The upper arm of a small robot is a tube, and at its lower end it must join the shoulder joint. Design the piece between them; 50 a year.

Zero is the coupling plane, with the tube on the positive side. The joint offers a round neck, 78 mm inside and 85 mm outside, from −12.5 to −1.5. Six M4 countersunk screws come in radially at −7, at 30, 90, 150, 220, 270 and 330°. A rubber band 90 mm across covers the neck up to −0.6 and needs an edge to rest against.

The tube is 70 mm outside and begins at +10.5. Its mouth is bored to 64.5 mm, 17 mm deep. Two 3 mm pins pass through its wall 8 mm from the end, at 90 and 270°. They must keep the tube clocked if the main joint lets go.

The arm brings 50 N m of bending. Cables run through the middle and need at least 40 mm. The part is in sight.

It has to fit two bores on one axis, so I turn it from 6061-T6 in one piece, tap it round the spigot and paint only what stays in sight. Spigot and plug are masked and stay bare, since paint would fill their gaps and the glue must hold on metal.

The spigot is 77.96 mm across, a sliding fit in the neck. Its wall is 7 mm, which gives the M4 screws 7 mm of thread without nuts inside. A lip of 85 mm stops it against the neck's end, and the 88 mm shoulder behind the lip holds the band's edge. From there a cone leads down to 71 mm, half a millimetre proud of the tube all round.

The other end is a plug, 16 mm long, bonded in the tube with 0.06 mm of glue all round. At 50 N m the glue sees about 50,000 / (π × 32.2² × 16) = 1 MPa in shear. Two reamed 3 mm holes take the pins, which clock the tube and back up the glue. The plug's wall is 2.5 mm and leaves 59 mm for the cables.

The part in OpenSCAD (millimetres):

```openscad
// Shoulder collar.

$fn = 192;

EDGE = 0.4;  // lead-in on turned edges
SLIP = 0.04;
BOND = 0.06;
PITCH = 0.7;  // of the side screws

NECK = 12.5;
LIP = 1;
RUN_GAP = 0.5;
NECK_WALL = 3.5;
BAND_T = 2.5;
SIDE_SCREWS = 6;
SIDE_Z = -7;
SIDE_KEY = 10;  // one screw of each coupling is out of step by so many degrees, so that it fits one way only
FLANGE_RIM = 7;

// Shoulder joint
r = 45;  // of the barrel
side_screw = 4;
neck_r = r - BAND_T;
socket_r = neck_r - NECK_WALL;

UPPER_TUBE = 70;
TUBE_WALL = 3;
COLLAR_PLUG = 16;
COLLAR_CONE = 11;
COLLAR_PIN = [3, 6];  // they clock each collar in its tube and back the glue up; flush under the paint
COLLAR_PINS = [90, 270];
PIN_DEPTH = 4;

NECK_END = -RUN_GAP - LIP;
SIDE_ANGLES = [for (k = [0 : SIDE_SCREWS - 1])
    30 + 360 * k / SIDE_SCREWS + (k == floor(SIDE_SCREWS / 2) ? SIDE_KEY : 0)];

eps = 0.2;

// A lathe profile (r, z), anticlockwise, with its square outside corners chamfered.
function broken(points, edge = EDGE) =
    let (n = len(points))
    [for (i = [0 : n - 1])
        let (
            b = points[i],
            u = b - points[(i + n - 1) % n],
            v = points[(i + 1) % n] - b,
            lu = norm(u),
            lv = norm(v),
            size = min(edge, 0.4 * lu, 0.4 * lv)
        )
        each (min(lu, lv) > 0.3 && cross(u / lu, v / lv) > 0.99
            ? [b - u / lu * size, b + v / lv * size]
            : [b])
    ];

// Its profile from the inner edge round to the top of the lip.
function spigot() =
    let (spigot_r = socket_r - SLIP / 2, end = RUN_GAP - NECK)
    [
        [socket_r - FLANGE_RIM, end],
        [spigot_r, end],
        [spigot_r, NECK_END],
        [neck_r, NECK_END],
        [neck_r, -RUN_GAP]
    ];

// A spigot, a cone in view, and a plug that is bonded in the tube.
function collar_profile(tube) =
    let (
        z = COLLAR_CONE - RUN_GAP,
        plug = tube / 2 - TUBE_WALL + 0.25 - BOND,
        bore = socket_r - FLANGE_RIM,
        shown = [[r - 1, -RUN_GAP], [r - 1, 1], [tube / 2 + 0.5, z]],
        inside = [[plug - 2.5, z + COLLAR_PLUG], [plug - 2.5, 0], [bore, 0]]
    )
    broken(concat(spigot(), shown, [[plug, z], [plug, z + COLLAR_PLUG]], inside));

// Holes drilled inwards from radius r.
module radial_holes(r, z, angles, d, depth) {
    for (a = angles)
        rotate([0, 0, a])
            translate([r - depth, 0, z])
                rotate([0, 90, 0])
                    cylinder(d = d, h = depth + eps);
}

module spigot_holes() {
    radial_holes(socket_r, SIDE_Z, SIDE_ANGLES, side_screw, FLANGE_RIM + 2 * PITCH);
}

module collar_holes(tube) {
    spigot_holes();
    radial_holes(tube / 2 - TUBE_WALL + 0.25, COLLAR_CONE - RUN_GAP + COLLAR_PLUG / 2,
        COLLAR_PINS, COLLAR_PIN[0], PIN_DEPTH);
}

module collar(tube) {
    difference() {
        rotate_extrude() polygon(collar_profile(tube));
        collar_holes(tube);
    }
}

collar(UPPER_TUBE);
```
